Two of these blades form a folding propeller that turns clockwise, seen from above, on a survey drone; 600 are needed a year. Each swings on an upright sleeve 6 mm across, 20 mm from the rotor's axis, and has 8 mm of height between two friction washers 12 mm across. The next rotor's axis is 600 mm away and has propellers of the same size. A block 8 mm wide and 24 mm long stands on the rotor's axis, its long side square to the line of the pivots; the blade must fold past 90° both ways before it meets that block. A pair lifts 23 N at 3570 rpm and 43 N at 4900 rpm, outdoors.

Centrifugal force rules the root. A blade of about 28 g, centred some 110 mm out, pulls with roughly 0.8 kN at 4900 rpm. On the 6 × 8 mm sleeve that is 17 MPa.

I mould it in nylon with 30% glass. A twisted wing with an eye is one shot, and 600 a year justifies a mould. The root is 20 mm wide and 4.3 mm thick, with a boss on each face that brings the eye to 8 mm. The section through the 6.2 mm hole is about 80 mm², so it averages 10 MPa; the hole's edge sees several times that. A 1.5 mm fillet rounds each boss's foot.

From 8 mm beyond the pivot the root tapers and twists into the wing without a step. The tip runs at 280 mm radius, which leaves 40 mm to the next propeller. The chord is 50 mm at 61 mm radius and 15 mm at the tip, and the pitch angle falls from 19° to 6°.

The part in build123d (millimetres):

```python
"""Blade CW."""

import math
from build123d import *

PIVOT_R = 20
PIVOT_D = 6
ROOT_T = 4.3
ROOT_W = 20
ROOT_L = 8
EYE_T, EYE_BOSS_D, EYE_FACE_D = 8, 11.6, 11.2  # a blade pulls 830 N at 4900 rpm: 37 MPa at the hole's edge, and 20 in hover
EYE_FILLET = 1.5  # round the foot of each boss
SHANK_END, SHANK_W, SHANK_T, SHANK_RISE, SHANK_PITCH = 34, 12, 3, 1, 16  # the root runs out into the wing without a step, and ends inside it
BLADE = [(26, 7, 14, 0, 3.6), (33, 8, 16, 4, 4.2), (43, 10, 27, 15, 4.4), (53, 12, 46, 19, 4.4), (61, 13, 50, 19, 4.3), (80, 13, 46, 17, 4.1),
         (110, 12, 39, 14, 3.7), (160, 11, 32, 11, 3), (220, 9, 24, 8, 2.3), (280, 6, 15, 6, 1.6)]
FOIL = [(1, 0), (0.7, 0.68), (0.35, 1), (0.12, 0.8), (0.03, 0.45)]  # share of the chord, share of the thickness
CAMBER, EDGE_T, BLADE_SECTIONS = 0.04, 0.9, 26
UP = (Align.CENTER, Align.CENTER, Align.MIN)


def turned(x, y, angle):
    point = Vector(x, y).rotate(Axis.Z, angle)
    return point.X, point.Y


def outer_circles(edges, radius):
    return edges.filter_by(GeomType.CIRCLE).filter_by(lambda edge: abs(edge.radius - radius) < 1e-3)


def blade_rows():
    """BLADE at finer steps, on curves that never overshoot its rows: a loft through uneven sections bulges."""
    rates = [[(v - u) / (b[0] - a[0]) for u, v in zip(a, b)] for a, b in zip(BLADE, BLADE[1:])]
    slopes = [rates[0], *([2 * p * q / (p + q) if p * q > 0 else 0 for p, q in zip(a, b)] for a, b in zip(rates, rates[1:])), rates[-1]]
    rows = []
    for step in range(BLADE_SECTIONS):
        radius = BLADE[0][0] + (BLADE[-1][0] - BLADE[0][0]) * (step / (BLADE_SECTIONS - 1)) ** 1.3
        k = max(j for j in range(len(BLADE) - 1) if BLADE[j][0] <= radius)
        h = BLADE[k + 1][0] - BLADE[k][0]
        t = (radius - BLADE[k][0]) / h
        rows.append([(1 + 2 * t) * (1 - t) ** 2 * a + t * (1 - t) ** 2 * h * p + t * t * (3 - 2 * t) * b + t * t * (t - 1) * h * q
                     for a, b, p, q in zip(BLADE[k], BLADE[k + 1], slopes[k], slopes[k + 1])])
    return rows


def foil_point(row, share, height):
    """A point of a section: a share of the chord behind the leading edge, so high over the camber line."""
    radius, lead, chord, pitch, _ = row
    rise = 4 * CAMBER * chord * share * (1 - share) * min(pitch / 6, 1)
    return Vector(radius - PIVOT_R, *turned(lead - share * chord, height + rise, pitch))


def foil(row):
    upper, lower = ([foil_point(row, share, side * max(full * row[4], EDGE_T) / 2) for share, full in FOIL] for side in (1, -1))
    points = [*upper, foil_point(row, 0, 0), *reversed(lower)]
    return Wire([Edge.make_spline(points, parameters=[0, 30, 60, 80, 90, 97, 104, 114, 134, 164, 194]), Edge.make_line(points[-1], points[0])])


def make_blade_ccw():
    """About its pivot. Blades are weighed and paired within 0.05 g, and each propeller is balanced to G6.3 by sanding the heavy blade."""
    wing = Solid.make_loft([foil(row) for row in blade_rows()])
    with BuildPart() as blade:
        with BuildSketch():
            with Locations((ROOT_L / 2, 0)):
                SlotCenterToCenter(ROOT_L, ROOT_W)
        extrude(amount=ROOT_T / 2, both=True)
        split(bisect_by=Plane.YZ.offset(ROOT_L), keep=Keep.BOTTOM)
        with Locations(Pos(0, 0, ROOT_T / 2), Rot(180, 0, 0) * Pos(0, 0, ROOT_T / 2)):
            Cone(EYE_BOSS_D / 2, EYE_FACE_D / 2, (EYE_T - ROOT_T) / 2, align=UP)
        fillet(outer_circles(blade.edges(), EYE_BOSS_D / 2), EYE_FILLET)
        Hole(PIVOT_D / 2 + 0.1)
        with BuildSketch(Plane.YZ.offset(ROOT_L)):
            Rectangle(ROOT_W, ROOT_T)
        with BuildSketch(Plane.YZ.offset(SHANK_END)):  # pitched as the wing is, with upright sides that leave the mould
            slope = math.tan(math.radians(SHANK_PITCH))
            corners = [(across * SHANK_W / 2, up * SHANK_T / 2) for across, up in ((-1, -1), (1, -1), (1, 1), (-1, 1))]
            Polygon(*[(y, SHANK_RISE + z + y * slope) for y, z in corners], align=None)
        loft(ruled=True)
        add(wing)
    return blade.part


other_hand = make_blade_ccw()
with BuildPart() as blade:
    mirror(other_hand, Plane.XZ)

result = blade.part
```
